- Carries the armature of a submerged pump motor and, above it, the propeller. It stands upright and turns one way at 2,800 rpm.
- Heights from the lower bearing's underside:
  - 608 bearings (8 x 22 x 7 mm) at 0 to 7 and 87 to 94 mm
  - armature with a 10 mm bore, between 10 and 86 mm
  - lip seal for an 8 mm shaft, 97.5 to 104.5 mm, fitted last and from above
  - propeller, 136 to 150 mm, with a D-shaped bore that narrows upward from 6.3 to 6.0 mm, its flat from 2.7 to 2.6 mm off the axis; the bore's lowest 1 mm is round, 6.4 mm across; a washer 6.4 x 12 x 1.6 mm lies under it
- Room above the propeller: 15 mm.
- Torque 0.3 N m, 0.9 at start. The propeller pushes down with about 40 N, which the lower bearing takes.
- Dry below the seal, gritty chlorinated water above it.
- 3,000 a year.

The upper end is always wet, so the shaft is 316 stainless. It is turned with stock on its seats and then ground between centres, so each end has one, 60 degrees and 1.6 mm across; with a centre in the upper end alone it couldn't be held for grinding. Grit under a seal lip soon scores plain stainless, so the seal's land is hard chromed. The upper bearing goes on from above, and its tight inner ring would drag along a land as thick as its own 8 mm seat. The chromed land is therefore ground to 7.95 mm, which the seal still allows (7.91 to 8.00 mm). The seat ends 0.5 mm above the bearing, and a 1 mm long taper leads down to the land, which begins 2 mm below the seal.

The middle is 10.03 mm across, a press fit in the armature. Its ends form shoulders against both bearings, and the lower one passes the propeller's 40 N to the lower bearing.

Above the upper bearing's seat the shaft is 7.95 mm, then steps to 6 mm for the propeller. A 1.5 mm long taper before the step opens the seal's lip as it slides on, but it ends at 7.2 mm, and the lip of an 8 mm seal needs a start of 6.5 mm or less. The step can't shrink that far and still carry the washer, so the seal is fitted over a smooth steel cap that covers the 6 mm end: 7.2 mm across at the step, with a nose that tapers to under 6.5 mm. The cap comes off before the washer goes on. The washer rests on the step and carries the thrust.

A milled flat, 2.55 mm from the axis, drives the propeller. At 0.9 N m a 6 mm section sees about 21 MPa in torsion, before the flat is allowed for, so there is ample reserve. An M5 thread above takes a lock nut. The shaft is 159 mm long.

The part in build123d (millimetres):

```python
"""Pump shaft. It stands upright along z; the lower bearing's underside, from which the brief counts, is at z = 54."""

from build123d import *

CUT = Mode.SUBTRACT
LOWER_BEARING_Z = 54
UPPER_BEARING_Z = 141
SHAFT_TOP = 212
PROP_SPAN = (190, 204)
PROP_SEAT = PROP_SPAN[0] - 1.6  # under an ISO 7089 washer; the cap for fitting the seal stands here first


def outline(corners):
    """A flat outline through corners (x, y), rounded where a corner is (x, y, radius)."""
    with BuildSketch() as flat:
        Polygon(*[c[:2] for c in corners], align=None)
        for x, y, radius in (c for c in corners if len(c) > 2 and c[2]):
            fillet(flat.vertices().sort_by_distance((x, y, 0))[0], radius)
    return flat.sketch


def slab(x0, x1, y0, y1, radius=0):
    return outline([(x0, y0, radius), (x1, y0, radius), (x1, y1, radius), (x0, y1, radius)])


def prism(sketch, z0, z1, draft=0, on=Plane.XY):
    """A sketch drawn out from z0 to z1, which narrows by the draft on its way."""
    face, way = sketch.faces()[0], Vector(0, 0, abs(z1 - z0))
    solid = Solid.extrude_taper(face, way, draft) if draft else Solid.extrude(face, way)
    return on.location * Pos(0, 0, z0) * (solid if (z1 > z0) == (solid.center().Z > 0) else solid.mirror(Plane.XY))


def lathe(corners):
    """A body of revolution about z through corners (r, z) or (r, z, radius)."""
    return Solid.revolve(Plane.XZ * outline(corners).faces()[0], 360, Axis.Z)


ROTOR_SHOULDER = LOWER_BEARING_Z + 7
ARMATURE_SEAT = 10.03  # pressed into a bore of 10
SEAL_LAND = 7.95  # ground over its chrome; the upper bearing passes it freely on the way to its seat
PUMP_SHAFT_PROFILE = [(3.5, LOWER_BEARING_Z - 1), (4, LOWER_BEARING_Z - 0.5), (4, ROTOR_SHOULDER), (ARMATURE_SEAT / 2, ROTOR_SHOULDER), (ARMATURE_SEAT / 2, UPPER_BEARING_Z), (4, UPPER_BEARING_Z), (4, UPPER_BEARING_Z + 7.5), (SEAL_LAND / 2, UPPER_BEARING_Z + 8.5), (SEAL_LAND / 2, PROP_SEAT - 1.5),
                      (3.6, PROP_SEAT), (3, PROP_SEAT), (3, PROP_SPAN[1] - 2), (2, PROP_SPAN[1] - 2), (2, PROP_SPAN[1] - 0.4), (2.5, PROP_SPAN[1] - 0.4), (2.5, SHAFT_TOP - 0.5), (2, SHAFT_TOP)]
SHAFT_FLAT = 2.55

with BuildPart() as shaft:
    # each end has a 60 degree centre for grinding
    add(lathe([(0, LOWER_BEARING_Z + 0.4), (0.8, LOWER_BEARING_Z - 1), *PUMP_SHAFT_PROFILE, (0.8, SHAFT_TOP), (0, SHAFT_TOP - 1.4)]))
    add(prism(slab(-4, 4, SHAFT_FLAT, 5), PROP_SPAN[0] + 0.5, PROP_SPAN[1]), mode=CUT)

result = shaft.part
```
